At the top of a robot's sliding mast, one part has to join tube, lifting actuator, camera neck and antenna bracket. We build 60 a year.

Origin on the mast's axis at the tube's upper end.
- Tube: 50 mm square, 3 mm wall. It has holes for M5 screws in the two walls across y, 16 mm down, and for an M6 hand knob in the +x wall, 10 mm down.
- Actuator: hangs at x = -54, with its top at z = 0 and an M8 thread in it. It pushes with up to 600 N.
- Camera neck: four M4 on a 56 mm circle, at 45° to the axes. Four 3.5 mm leads come up the tube into it.
- Antenna bracket: two M4 at x = 14 and 26, y = 46. Its foot reaches from y = 37 to 70.

The camera zooms, so any shake at this joint shows in the picture.

Play in the tube is what would shake the picture. The head has a 43.7 mm square plug, 32 mm deep, which slides into the 44 mm tube. Two M5 screws hold it. An M6 thread for the knob, on a third side, draws it hard against one wall, so the 0.3 mm of play is gone.

On top is a 12 mm plate with two ears. The actuator's ear takes 600 N, 29 mm outside the tube's wall, or 17.4 N m. At over 60 mm wide, that is about 12 MPa. The other ear gives the antenna bracket's foot its full length to stand on.

A 26 mm bore lets the leads through and leaves nearly 9 mm of plug wall for the threads.

Plate and plug are one piece, milled from a 6061-T6 block, so there is no second joint to work loose. The holes in the plug's sides are drilled in a jig.

CAD program (FreeCAD, mm):

```python
"""Mast head."""

import FreeCAD as App
import Part
from FreeCAD import Vector
from math import cos, radians, sin, tan

PITCH = {3: 0.5, 4: 0.7, 5: 0.8, 6: 1, 8: 1.25, 10: 1.5, 12: 1.75}
CLEAR = {3: 3.4, 4: 4.5, 5: 5.5, 6: 6.6, 8: 9, 10: 11, 12: 13.5}
INNER_MAST = (50, 3)
MAST_CORNER = 7
MAST_PLUG = 32
MAST_HEAD_T = 12
ACTUATOR_X = -54
NECK_CIRCLE = 56
ANTENNA_AT = (20, 158)
ANTENNA_FOOT_Y = 46
MAST_KNOB_Z = -10
Z = Vector(0, 0, 1)


def outline(corners, z=0):
    """A polygon; a corner's third number is its radius."""
    arcs = []
    for i, (x, y, radius) in enumerate(corners):
        corner = Vector(x, y, z)
        before = (Vector(*corners[i - 1][:2], z) - corner).normalize()
        after = (Vector(*corners[(i + 1) % len(corners)][:2], z) - corner).normalize()
        half = before.getAngle(after) / 2
        reach = radius / tan(half)
        middle = (before + after).normalize() * (radius / sin(half) - radius)
        arcs.append((corner + before * reach, corner + middle, corner + after * reach))
    edges = []
    for arc, following in zip(arcs, arcs[1:] + arcs[:1]):
        edges += [Part.Arc(*arc).toShape(), Part.makeLine(arc[2], following[0])]
    return Part.Face(Part.Wire(edges))


def square(side, radius, z):
    s = side / 2
    return outline([(-s, -s, radius), (s, -s, radius), (s, s, radius), (-s, s, radius)], z)


def polar(r, angle):
    return r * cos(radians(angle)), r * sin(radians(angle))


def spot(x, y, z, out=Z):
    """The place of a hole or screw; out points out of the work."""
    return Vector(x, y, z), out


def ring(d, count, z, start=0):
    return [spot(*polar(d / 2, start + 360 * k / count), z) for k in range(count)]


def radial(d, z, angles):
    return [spot(*polar(d / 2, a), z, Vector(*polar(1, a), 0)) for a in angles]


def drill(part, places, d, depth):
    return part.cut([Part.makeCylinder(d / 2, depth, point, -out) for point, out in places])


def tap(part, places, m, reach):
    """A blind thread for a screw that goes in by reach, with the tap drill's hole and point under it."""
    core, depth = (m - PITCH[m]) / 2, reach + 2 * PITCH[m]
    floor = depth + 2 * PITCH[m]
    part = drill(part, places, m, depth)
    part = drill(part, places, 2 * core, floor)
    return part.cut([Part.makeCone(core, 0, core * tan(radians(31)), point - out * floor, -out) for point, out in places])


def plug_screws(side, z):
    return radial(side, z, (90, 270))


def plug(tube, play, z):
    """A section that fits inside a mast tube."""
    return square(tube[0] - 2 * tube[1] - play, MAST_CORNER - tube[1] + 0.5, z)


def antenna_screws(z):
    return [spot(ANTENNA_AT[0] + x, ANTENNA_FOOT_Y, z) for x in (-6, 6)]


head = outline([(ACTUATOR_X - 20, -20, 14), (-32, -34, 10), (34, -34, 10), (34, 70, 6), (-6, 70, 6), (-6, 34, 8), (-32, 34, 10), (ACTUATOR_X - 20, 20, 14)]).extrude(Z * MAST_HEAD_T)
stub = plug(INNER_MAST, 0.3, -MAST_PLUG).extrude(Z * MAST_PLUG)
stub = stub.makeChamfer(1, [e for e in stub.Edges if abs(e.CenterOfMass.z + MAST_PLUG) < 1e-6])
p = head.fuse(stub).removeSplitter()
p = drill(p, [spot(0, 0, MAST_HEAD_T)], 26, MAST_HEAD_T + MAST_PLUG)
p = drill(p, antenna_screws(MAST_HEAD_T), 4, MAST_HEAD_T)
p = drill(p, [spot(ACTUATOR_X, 0, MAST_HEAD_T)], CLEAR[8], MAST_HEAD_T)
p = tap(p, ring(NECK_CIRCLE, 4, MAST_HEAD_T, start=45), 4, 6)
p = drill(p, plug_screws(INNER_MAST[0] - 2 * INNER_MAST[1] - 0.3, -MAST_PLUG / 2), 5, 10)
p = drill(p, radial(INNER_MAST[0] - 2 * INNER_MAST[1] - 0.3, MAST_KNOB_Z, (0,)), 6, 10)

result = p.removeSplitter()
Part.show(result)
```
